A fire nozzle's jet leaves through a ring-shaped gap round a central plug. Design the plug.
- Datum: the nozzle's inner end, z = 0, where the plug stands on a flow straightener with a hub about 8.5 across.
- The nozzle's bore is 25 to z 18, narrows to 23 at z 27 and stays so to z 49, where the mouth flares.
- The gap must pass 5 L/s with about 0.4 MPa left at the mouth.
- An M4 x 65 cap screw on the axis holds the plug and is tightened from the mouth. Its head is 7 across and 4 high and should not stand out.
- Pressure at the plug reaches 0.8 MPa.
- The plug shows from below and should be coloured.
- Yearly need: 2,500.

0.4 MPa gives a jet of about 28 m/s, so 5 L/s needs some 177 mm². In a 23 mm throat a plug 17.5 across leaves 175 mm², a ring 2.75 wide.

I turn it from coloured acetal rod. It doesn't corrode and needs no paint, and so thick a lump would sink if it were moulded. A different flow rating then needs only a different diameter, not a new tool.

The plug is 38 long. A slim stem, 8.6 across, keeps the nozzle's bore open up to z 19. From there a cone widens to full size at z 35 and leads the water smoothly into the gap. The last 3 are straight and lie well inside the 23 mm throat, so small errors in length don't change the flow.

A well 10 across and 4 deep sinks the screw's head flush. At 0.8 MPa the plug is pushed out with 240 mm² x 0.8 = 190 N. Under the head that is about 8 MPa, which acetal bears.

CAD program (build123d, mm):

```python
"""Baffle."""

from functools import cache
from build123d import *

JOINT_S = 208
BAFFLE_D = 17.5
BAFFLE_S = 228
STEM_D = 9
G1_L = 18
DOWN = (Align.CENTER, Align.CENTER, Align.MAX)


def outline(points, plane=Plane.XZ):
    """A closed figure through the points; on XZ they are (radius, height) of a turned piece."""
    with BuildSketch(plane) as figure:
        with BuildLine():
            Polyline(*points, close=True)
        make_face()
    return figure.sketch


TIE_HOLE = 4.2
BAFFLE_L, BAFFLE_WELL = BAFFLE_S - JOINT_S + G1_L, (10, 4)
BAFFLE_OUTSIDE = [(STEM_D / 2 - 0.2, 0), (STEM_D / 2 - 0.2, BAFFLE_L - 19), (BAFFLE_D / 2, BAFFLE_L - 3), (BAFFLE_D / 2, BAFFLE_L - 0.4), (BAFFLE_D / 2 - 0.4, BAFFLE_L)]


@cache
def make_baffle():
    """The plug in the mouth: the jet leaves through the ring round it."""
    with BuildPart() as piece:
        revolve(outline(BAFFLE_OUTSIDE + [(TIE_HOLE / 2, BAFFLE_L), (TIE_HOLE / 2, 0)]), Axis.Z)
        with Locations((0, 0, BAFFLE_L)):
            Cylinder(BAFFLE_WELL[0] / 2, BAFFLE_WELL[1], align=DOWN, mode=Mode.SUBTRACT)
    return piece.part


result = make_baffle()
```
